- Outer half of a 48 mm left-handed mecanum wheel on a small indoor robot. It holds the outer ends of nine rollers and takes the axle screw.
- Datum: wheel centre, Z outward along the axle.
- Roller pins: 1.5 x 24.8 mm, middles at radius 19.75 and Z 0, every 40° from 18°, tilted 45°. Seen from outside, the outer end lies anticlockwise. Rollers are barrels, 8.5 mm across and 20 long, on cores 20.6 long.
- Inner half: grips the pins. 7.2 mm hub up to Z 7.75; 27 mm spigot, Z 3.5 to 4.5; three sockets of 3.75 mm, Z 3.5 to 6.5, at radius 9.2 and 0°, 120° and 240°, with 1.8 mm holes.
- Shaft: 4 mm, ends at Z 8.8, tapped M1.6.
- A soft cap, 5.0 mm bore, hides the axle screw.
- Loads: 40 mN·m; 500 N on the wheel in a fall, shared with the inner half.
- Only rollers may touch the floor. 60,000 a year.

The difficulty is catching nine slanted pins at once. Their seats are open toward the wheel's middle, 1.6 mm wide with a mouth that flares to 2.1 mm, so the plate slides on along the axle. Open seats also let a two-part mould form them without slides. I mould it in ABS.

The lobes between the rollers stop at radius 23.4, 0.6 mm inside the rollers. A barrel with a 27.2 mm bore centres on the spigot. Three 3.6 mm bosses enter the sockets and set the angle; at 40 mN·m even one alone would carry only 40 / 9.2 = 4.3 N. Thread-forming 1.6 mm screws come into them from the inner side.

The axle screw clamps a 1 mm floor on the end of the steel shaft, which fixes the wheel's place along the axle. A 5.3 mm ribbed collar round the screw grips the cap. Seven raised spokes stiffen the thin dish between hub and rim. The ring carries 21 dimples.

The model, in CadQuery:

```python
"""Outer plate left."""

from math import cos, hypot, radians, sin, sqrt, tan
import cadquery as cq

DRAFT = 1
BOSS_DRAFT = 0.6
SMALL_SCREW, SMALL_L = 1.6, 5  # thread-forming
PILOT, CLEAR = 0.8, 0.2  # pilot hole as a share of the screw; clearance over it
SMALL_BOSS = 3.6
CUP_BORE = 3.6
TRACK = 82.4
MOTOR_Y = 40
SHAFT_D = 4
SHAFT_L = 10
WHEEL_R, ROLLERS, ROLLER_ANGLE = 24, 9, 45
ROLLER_D = 8.5
ROLLER_END_D = 6.2
CORE_L = 20.6
PIN_D = 1.5
PIN_L = 24.8
END_PLAY = 0.5
SEAT_W, SEAT_FUNNEL = (1.43, 1.6), 0.25  # the inner plate's seats pinch the pins, the outer plate's catch them
PITCH_R = WHEEL_R - ROLLER_D / 2
ROLLER_AT = 22  # the first roller's angle from the first lobe's tip
LOBE = [(-12, 21.9), (-8.5, 23.3), (0, 23.45), (6, 22.1), (17, 21.9)]  # angle, radius; the tips stay 0.55 inside the rollers
FACE_Z, RIM_Z, LOBE_Z, LUG_Z, WEB_Z = 12.3, 11.6, 10.6, 4.6, 8.6
FLUTE_AT, FLUTE_Z, FLUTE_SLOPE = -12, (11.1, 8.4), 0.72
RING_R, RING_Z, DIMPLES, DIMPLE_D = (13, 15.3), 13, 21, 1.3
SPOKES, SPOKE_AT, SPOKE_W, SPOKE_KNEE_R = 7, 82, (2.8, 3.9), 9.8
DISC_R, DISC_Z, DISH_Z, DISH_WALL = 6.6, 10.8, (9.3, 10.8), 1.4
BOLT_R, BOLT_AF, BOLT_SINK_D, BOLT_SINK = 5, 1.5, 2.7, 0.5
COLLAR_D = 5.3
COLLAR_Z = 12.4
COLLAR_RIBS = 8
BARREL_R = (13.6, 15)
HUB_Z = (2, 3.5)
HUB_SCREW_R = 9.2
HUB_SCREWS = 3
SHAFT_END_Z = MOTOR_Y + SHAFT_L - TRACK / 2


def slope(angle):
    return tan(radians(angle))


def polar(centre, radius, angle):
    return centre[0] + radius * cos(radians(angle)), centre[1] + radius * sin(radians(angle))


def both(half):
    """An outline from its half on one side of the first axis."""
    return [*half, *((u, -v) for u, v in reversed(half) if v)]


def across(x):
    """The plane at x, drawn in y and z."""
    return cq.Workplane("YZ", origin=(x, 0, 0))


def around(shape, count, start):
    """Copies of a shape, turned about the wheel's axis."""
    return cq.Workplane("XY").polarArray(0, start, 360, count).eachpoint(lambda loc: shape.moved(loc), True)


def posts(spots, root, tip, d, draft=BOSS_DRAFT):
    """Round bosses, or the pins that core holes: d across at the tip, drafted toward the root."""
    high = abs(tip - root)
    post = cq.Solid.makeCone(d / 2 + high * slope(draft), d / 2, high, cq.Vector(0, 0, root), cq.Vector(0, 0, tip - root))
    return cq.Workplane("XY").pushPoints(spots).eachpoint(lambda loc: post.moved(loc), True)


def pilots(spots, mouth, floor, screw):
    """Drafted holes with a lead-in, for thread-forming screws; they have their size at half their depth."""
    way = 1 if floor > mouth else -1
    holes = posts(spots, mouth, floor, screw * PILOT - abs(floor - mouth) * slope(DRAFT), DRAFT)
    return holes.add(posts(spots, mouth - way * 0.05, mouth + way * 0.25, screw * PILOT, 35))


def flutes():
    """The V between two lobes, nine times."""
    valley = cq.Vector(LOBE[0][1] - RING_R[1], 0, FLUTE_Z[1] - FLUTE_Z[0])
    start = cq.Vector(RING_R[1], 0, FLUTE_Z[0]) - valley * 0.15
    sections = [
        cq.Wire.makePolygon(
            [
                cq.Vector(place.x, 0, place.z),
                cq.Vector(place.x, high / FLUTE_SLOPE, place.z + high),
                cq.Vector(place.x, -high / FLUTE_SLOPE, place.z + high),
            ],
            close=True,
        )
        for place, high in ((start, 1.9), (start + valley * 1.65, 5))
    ]
    return around(cq.Solid.makeLoft(sections, True), ROLLERS, FLUTE_AT)


def roller_room(seat, funnel):
    """The notch for one roller's end, and the seat of its pin, open toward the wheel's middle."""
    def at(s, w):  # s along the roller, w across it
        return -(s - w) * sin(radians(ROLLER_ANGLE)), (s + w) * cos(radians(ROLLER_ANGLE))

    end, tip, r = CORE_L / 2 + END_PLAY / 2, PIN_L / 2 + 0.12, PIN_D / 2 + 0.03
    corner = at(tip, -r)
    mouth = (  # its mouth widens toward the pin that comes in
        cq.Workplane(cq.Plane(origin=(PITCH_R, 0, 0), xDir=(0, *at(0, 1)), normal=(0, *at(1, 0))))
        .polyline(both([(1, seat / 2), (-0.3, seat / 2), (-1.5, seat / 2 + funnel), (-9, seat / 2 + funnel + 0.1)]))
        .close()
        .extrude(PIN_L)
    )
    slot = (
        across(PITCH_R - PIN_D)
        .polyline([at(end - 2, r), at(tip, r), corner, (corner[0] - 0.08, LUG_Z - 1), (at(end - 2, r)[0], LUG_Z - 1)])
        .close()
        .extrude(2 * PIN_D)
        .intersect(mouth)
    )
    notch = (
        cq.Sketch()
        .polygon([at(end, -7), at(end, ROLLER_END_D / 2 + 0.55), at(0, ROLLER_D / 2 + 1), at(-1, -4), at(end, -7)])
        .vertices(">Y")
        .fillet(0.8)
        .reset()
    )
    return across(BARREL_R[0] - 1).placeSketch(notch).extrude(14).union(slot)


def lobed_outline(z):
    """The lobes' rounded outline at one height."""
    step = 360 / ROLLERS
    points = [
        cq.Vector(*polar((0, 0), r + (z - LOBE_Z) * slope(DRAFT), k * step + angle), z)
        for k in range(ROLLERS)
        for angle, r in LOBE
    ]
    face = cq.Face.makeFromWires(cq.Wire.makePolygon(points, close=True))
    return face.fillet2D(1.5, [v for v in face.Vertices() if hypot(v.X, v.Y) > 23]).outerWire()


def lobed_rim(seat):
    """The toothed rim that both plates of a wheel share."""
    bore = BARREL_R[0] + 0.8
    blank = (
        cq.Workplane("XZ")
        .polyline([(bore, WEB_Z), (16.5, WEB_Z), (19.3, LUG_Z), (WHEEL_R, LUG_Z), (WHEEL_R, LOBE_Z - 0.2),
                   (LOBE[0][1] + 0.3, RIM_Z), (RING_R[1] - 0.2, FACE_Z), (bore, FACE_Z)])
        .close()
        .revolve(360, (0, 0, 0), (0, 1, 0))
    )
    lobes = cq.Solid.makeLoft([lobed_outline(LUG_Z - 1), lobed_outline(RING_Z)], True)
    return (
        cq.Workplane(obj=lobes)
        .intersect(blank)
        .cut(flutes())
        .cut(around(roller_room(seat, SEAT_FUNNEL).val(), ROLLERS, ROLLER_AT))
    )


HUB_SPOTS = [polar((0, 0), HUB_SCREW_R, 360 * k / HUB_SCREWS) for k in range(HUB_SCREWS)]


def make_outer_plate_right():
    under = DISH_Z[0] - DISH_WALL
    spoke_sides = (
        cq.Workplane("XY", origin=(0, 0, DISH_Z[0] - 1))
        .polyline(both([(RING_R[0] + 1, SPOKE_W[1] / 2 + 0.25), (DISC_R - 1, SPOKE_W[0] / 2 + 0.15)]))
        .close()
        .extrude(5, taper=3)
    )
    spoke = (
        cq.Workplane("XZ", origin=(0, 3, 0))
        .polyline([(DISC_R - 0.6, DISH_Z[0] - 0.5), (RING_R[0] + 0.4, DISH_Z[1] - 0.5), (RING_R[0] + 0.4, RING_Z - 0.1),
                   (SPOKE_KNEE_R, RING_Z), (DISC_R - 0.1, DISC_Z - 0.1), (DISC_R - 0.6, DISC_Z - 0.1)])
        .close()
        .extrude(6)
        .intersect(spoke_sides)
    )

    hole = (SMALL_SCREW + CLEAR) / 2
    shaft_seat = [(hole, SHAFT_END_Z), (SHAFT_D / 2 + 0.05, SHAFT_END_Z), (SHAFT_D / 2 + 0.1, under), (DISC_R, under)]
    barrel = [(BARREL_R[0] - 0.1, DISH_Z[1] - DISH_WALL), (BARREL_R[0], HUB_Z[1]), (BARREL_R[1] - 0.1, HUB_Z[1]), (BARREL_R[1], WEB_Z + 1)]
    ring = [(RING_R[1] + 0.05, WEB_Z + 1.5), (RING_R[1], RING_Z), (RING_R[0], RING_Z)]
    dish = [(RING_R[0] - 0.1, DISH_Z[1]), (DISC_R + 0.3, DISH_Z[0]), (DISC_R, DISC_Z)]
    collar = [(COLLAR_D / 2, DISC_Z), (COLLAR_D / 2, COLLAR_Z - 0.25), (COLLAR_D / 2 - 0.15, COLLAR_Z)]
    screw_seat = [(CUP_BORE / 2 - 0.1, COLLAR_Z), (CUP_BORE / 2 - 0.15, SHAFT_END_Z + 1), (hole, SHAFT_END_Z + 1)]

    ribs = [polar((0, 0), COLLAR_D / 2 - 0.1, 360 * k / COLLAR_RIBS) for k in range(COLLAR_RIBS)]
    bolt_sink = (
        cq.Workplane("XY", origin=(BOLT_R, 0, DISC_Z - BOLT_SINK))
        .circle(BOLT_SINK_D / 2)
        .polygon(6, BOLT_AF / cos(radians(30)))
        .extrude(2 * BOLT_SINK)
    )
    dimple = cq.Workplane("XY", origin=(sum(RING_R) / 2, 0, RING_Z + 0.3)).sphere(sqrt(DIMPLE_D**2 / 4 + 0.3**2))

    return (
        cq.Workplane("XZ")
        .polyline([*shaft_seat, *barrel, *ring, *dish, *collar, *screw_seat])
        .close()
        .revolve(360, (0, 0, 0), (0, 1, 0))
        .union(lobed_rim(SEAT_W[1]))
        .union(around(spoke.val(), SPOKES, SPOKE_AT))
        .union(posts(ribs, DISC_Z, COLLAR_Z - 0.4, 0.4, 2))  # knurl for the cap
        .union(posts(HUB_SPOTS, DISH_Z[0], HUB_Z[1], SMALL_BOSS))
        .cut(pilots(HUB_SPOTS, HUB_Z[1], HUB_Z[0] + SMALL_L + 0.7, SMALL_SCREW))
        .cut(around(bolt_sink.val(), SPOKES, SPOKE_AT))
        .cut(around(dimple.val(), DIMPLES, SPOKE_AT))
    )


result = make_outer_plate_right().mirror("XZ")
```
